The roll servo of a drone's camera gimbal moves the camera through a short link. Design the rod between the link's two bought end eyes.

- With the gimbal level, the eyes' pins are 42.9 mm apart: the horn's pin lies 17.6 mm to the side of the fixed one and 39.2 mm below it.
- Each eye has an M2.5 female thread. Its mouth is 9 mm from the pin's centre, and the rod should enter it by 4 mm.
- A stalled servo pushes or pulls with up to 190 N; normal work takes a third of that.
- The length has to be trimmed once, when the camera is set level.
- It works outdoors in the open, without paint or grease.
- Quantity: 100 a year.

A piece of 2.5 mm wire takes the eyes' M2.5 thread directly, so the rod needs no separate end pieces. I use cold-drawn 304, which stays bright outdoors without a coating, and bend it on a wire bender.

Each end stops 5 mm short of its pin's centre, which leaves about 33 mm of wire. One turn of an eye changes the length by 0.45 mm, enough for levelling the camera.

The rod has a single 8° kink of 6 mm radius, 29 mm from the fixed pin. It puts the wire up to 1.3 mm off the line between the pins, so the stall load also bends it. The weakest place is the thread at the lower eye's mouth, 0.85 mm off that line: 190 × 0.85 = 160 N mm on a 1.95 mm core gives about 220 MPa, plus 64 MPa of direct stress. Cold-drawn wire yields well above that, and normal work uses a third of it. Over so short a length, buckling starts only near 2,000 N.

The part in build123d (millimetres):

```python
"""Pushrod. From the anchor's end down -y to the kink, which is the origin, and on to the horn."""

import math
from build123d import *

ANCHOR = (-48.5, 2)
HORN_HOLES = (15, 25)
ROLL_SERVO = (-41.5, -41.5)
HORN_RISE = 10
HORN_TIP = (ROLL_SERVO[0] - HORN_HOLES[1] * math.cos(math.radians(HORN_RISE)), ROLL_SERVO[1] + HORN_HOLES[1] * math.sin(math.radians(HORN_RISE)))
ROD_D = 2.5
ROD_KINK = -8
ROD_BEND_R = 6
ROD_EYE_L = 9
ROD_THREAD = 4
ROD_SPAN = math.dist(ANCHOR, HORN_TIP)
ROD_UPPER = 29  # from the anchor to the kink
ROD_LOWER = math.sqrt(ROD_SPAN**2 - (ROD_UPPER * math.sin(math.radians(ROD_KINK))) ** 2) - ROD_UPPER * math.cos(math.radians(ROD_KINK))


def polar(radius, angle):
    return radius * math.cos(math.radians(angle)), radius * math.sin(math.radians(angle))


ends = ROD_EYE_L - ROD_THREAD
with BuildPart() as rod:
    with BuildLine() as path:
        FilletPolyline((0, ROD_UPPER - ends), (0, 0), polar(ROD_LOWER - ends, 270 - ROD_KINK), radius=ROD_BEND_R)
    with BuildSketch(Plane.XZ.offset(ends - ROD_UPPER)):
        Circle(ROD_D / 2)
    sweep(path=path.wire())

result = rod.part
```
